We need a bracket that hangs from a steel shelf and holds the fixed end of a spring compensator. The origin is the pivot of a swinging rod; z is up and x runs along the pivot.

The shelf's underside is at z 65. The rod's pivot screw seats its shoulder on the bracket at x 5, and its M8 thread reaches 8 mm further, toward negative x. The rod itself is centred at x 10.4 and pushes up with as much as 0.8 kN. A 14 mm cross pin at z 25, which is pushed through the bracket and welded to it, carries two tension springs, centred on the rod's plane, which pull down with about 370 N each.

The rod swings less than 2° to one side below the bracket. The place is dry and enclosed. Quantity: 40 a year.

Rod and springs act in one plane, 10.4 mm beside the bracket, and largely cancel each other. What remains is bending across the plate. I use 10 mm S235, laser cut and welded to the shelf by its square top edge.

The 10 mm thickness takes the whole 8 mm thread of the pivot screw. The width is 30 mm, which leaves 8 mm on each side of the 14.1 mm pin hole. At that hole the rod's push gives at most 800 × 10.4 = 8,300 N·mm, on a modulus of 15.9 × 10² / 6 = 265 mm³. That is 31 MPa.

The lower end is rounded at 14 mm radius round the pivot, close to the rod's own end. The pivot hole is tapped M8, so no nut is needed on the far side.

CAD program (CadQuery, mm):

```python
"""Rod lug."""

import cadquery as cq

UPPER_SHELF_Z = 1920
CARRIAGE_Z = 1565
SWING_ROD = 290
SPRING_PIN_RISE = 25


def make_rod_lug():
    top = UPPER_SHELF_Z - CARRIAGE_Z - SWING_ROD
    return (
        cq.Workplane("YZ")
        .center(0, (top - 15) / 2)
        .rect(30, top + 15)
        .extrude(5, both=True)
        .edges("|X and <Z")
        .fillet(14)
        .faces(">X")
        .workplane(origin=(0, 0, 0))
        .pushPoints([(0, 0)])
        .hole(8)
        .pushPoints([(0, SPRING_PIN_RISE)])
        .hole(14.1)
    )


result = make_rod_lug()
```
